When a servo motor's holding brake shuts, springs press its friction disc with 265 N against this fixed piece, on a ring from 42 to 49 mm across, and up to 2.1 N m goes into it. It rests on three posts of 7 mm diameter on a 57 mm circle, where M4 cap screws pass through it, and a hub measuring 25.8 mm over its corners turns in its middle. The housing round it has a 71 mm bore; behind the rubbing face there is 8 mm of room for piece and screw heads, but only 5 mm outside a 65 mm circle. The released disc has just 0.2 mm of play in all, so sag matters. Yearly need: 20,000.

A flat steel ring is enough: S235, pierced and blanked, tumbled, then ground on both faces so that the disc beds evenly.

The 28 mm hole clears the hub's corners by 1.1 mm. The outside is 68 mm, which covers the posts fully and leaves 1.5 mm to the housing. The 4.5 mm screw holes begin at a radius of 26.3 mm, outside the rubbing ring at 24.5, so the lining never runs over an edge.

Thickness is a matter of sag. Taken roughly as a straight beam 20 mm wide between two posts 49 mm apart, with a third of the load spread along it, a 2.8 mm plate gives way by about 0.02 mm, a tenth of the disc's play. With 4 mm screw heads it takes 6.8 mm of the 8.

The part in CadQuery (millimetres):

```python
"""Brake end plate."""

import math
import cadquery as cq

CLEAR = {3: 3.4, 4: 4.5}
TRIO = (30, 150, 270)  # angles of the three screw holes
BRAKE_PCD = 57
PLATE_T = 2.8
PLATE_D = 68
PLATE_BORE = 28


def polar(radius, angle):
    return (radius * math.cos(math.radians(angle)), radius * math.sin(math.radians(angle)))


def trio(pcd):
    return [polar(pcd / 2, angle) for angle in TRIO]


def tube(outside, inside, length):
    return cq.Workplane("XY").circle(outside / 2).circle(inside / 2).extrude(length)


plate = tube(PLATE_D, PLATE_BORE, PLATE_T).cut(
    cq.Workplane("XY").pushPoints(trio(BRAKE_PCD)).circle(CLEAR[4] / 2).extrude(PLATE_T)
)

result = plate
```
